- Takes the output of a worm reducer to a spur gear beside it.
- Lengths are measured from the middle of the reducer.
- Reducer: hollow output shaft, 18 mm bore, 30 mm outside, ends at 46 mm each way, keyway for a 6 × 6 mm key right through.
- Mating gear: 37 teeth, module 2, 20° pressure angle, hardened, axis 54 mm away, face from 58 to 80 mm.
- Housing: 36 mm bore round this part up to 56 mm, then 21 mm clear radius; cover at 85 mm.
- Torque 31 N m in steady climbing, 62 N m peak, both directions, at 50 rpm.
- Must come out of the reducer for service.
- Needed: 600 a year.

The 54 mm centre distance and a 37-tooth mate leave 17 teeth, with a 29 mm root circle. A separate pinion keyed on an 18 mm shaft would have only 2.7 mm between keyway and tooth root, so I cut the teeth on the shaft itself.

At peak the tooth force is 62 N m / 17 mm = 3.6 kN, or about 280 MPa at the tooth root. That calls for 42CrMo4, turned, hobbed and induction-hardened on the teeth. The teeth are 23 mm long and cover the gear's face.

They overhang the reducer, which puts about 160 MPa of bending in the 18 mm shank where it enters. A 26 mm neck seats there on the hollow shaft's end. The shank stops 0.5 mm short of the other end, so a washer and an M8 screw in its tapped end pull the neck tight. A 56 mm long key keeps flank pressure at 55 MPa.

The part in FreeCAD (millimetres):

```python
"""Pinion."""

import FreeCAD as App
import Part
from FreeCAD import Vector
from math import acos, cos, pi, radians, sin, tan

MODULE = 2
PINION_TEETH = 17
BACKLASH = 0.12
OUTPUT_D = 18
OUTPUT_HALF = 46
GEAR_Y = 55
GEAR_FACE = 22
GEAR_HUB = 3
SLIP = 0.02
PINION_KEY = (6, 6, 56)
PINION_KEY_SEAT = 3.5
PINION_KEY_Y = 8


def turned(profile):
    """A body of revolution about z from its (radius, z) corners."""
    points = [Vector(r, 0, z) for r, z in profile]
    face = Part.Face(Part.makePolygon(points + points[:1]))
    return face.revolve(Vector(0, 0, 0), Vector(0, 0, 1), 360)


def involute(module, teeth, backlash):
    """A spur wheel of 20 degrees with a tooth on +x."""
    pitch = module * teeth / 2
    base, root, tip = pitch * cos(radians(20)), pitch - 1.25 * module, pitch + module
    unroll = lambda r: tan(acos(min(base / r, 1))) - acos(min(base / r, 1))
    half = lambda r: (pi * module / 2 - backlash) / 2 / pitch + unroll(pitch) - unroll(r)
    polar = lambda r, a: Vector(r * cos(a), r * sin(a), 0)
    radii = [root + (tip - root) * k / 5 for k in range(6)]

    def spline(points):
        curve = Part.BSplineCurve()
        curve.interpolate(points)
        return curve.toShape()

    edges = []
    for k in range(teeth):
        a, step = 2 * pi * k / teeth, 2 * pi / teeth
        edges += [spline([polar(r, a - half(r)) for r in radii]),
                  Part.Arc(polar(tip, a - half(tip)), polar(tip, a), polar(tip, a + half(tip))).toShape(),
                  spline([polar(r, a + half(r)) for r in radii[::-1]]),
                  Part.Arc(polar(root, a + half(root)), polar(root, a + step / 2), polar(root, a + step - half(root))).toShape()]
    return Part.Face(Part.Wire(edges))


END_THREAD = 16


def key_outline(key):
    r = key[0] / 2
    h = key[2] / 2 - r
    return Part.Face(Part.Wire([
        Part.LineSegment(Vector(0, r, -h), Vector(0, r, h)).toShape(),
        Part.Arc(Vector(0, r, h), Vector(0, 0, h + r), Vector(0, -r, h)).toShape(),
        Part.LineSegment(Vector(0, -r, h), Vector(0, -r, -h)).toShape(),
        Part.Arc(Vector(0, -r, -h), Vector(0, 0, -h - r), Vector(0, r, -h)).toShape(),
    ]))


PINION_SPAN, PINION_END, PINION_NECK_D = (GEAR_Y + GEAR_HUB - 1, GEAR_Y + GEAR_HUB + GEAR_FACE), 0.5 - OUTPUT_HALF, 26


def pinion_shank():
    """From its tapped end to the teeth; the neck bears on the reducer's hollow shaft."""
    r, neck = (OUTPUT_D - SLIP) / 2, PINION_NECK_D / 2
    return [(r - 0.8, PINION_END), (r, PINION_END + 0.8), (r, OUTPUT_HALF), (neck, OUTPUT_HALF), (neck, PINION_SPAN[0])]


shank = turned([(0, PINION_END + END_THREAD), (4, PINION_END + END_THREAD), (4, PINION_END), *pinion_shank(), (0, PINION_SPAN[0])])

wheel = involute(MODULE, PINION_TEETH, BACKLASH)
wheel.translate(Vector(0, 0, PINION_SPAN[0]))
wheel = wheel.extrude(Vector(0, 0, PINION_SPAN[1] - PINION_SPAN[0]))

keyway = key_outline(PINION_KEY)
keyway.translate(Vector(OUTPUT_D / 2 - PINION_KEY_SEAT, 0, PINION_KEY_Y))
keyway = keyway.extrude(Vector(PINION_KEY[1], 0, 0))

pinion = shank.fuse(wheel).removeSplitter().cut(keyway)

result = pinion
Part.show(result)
```
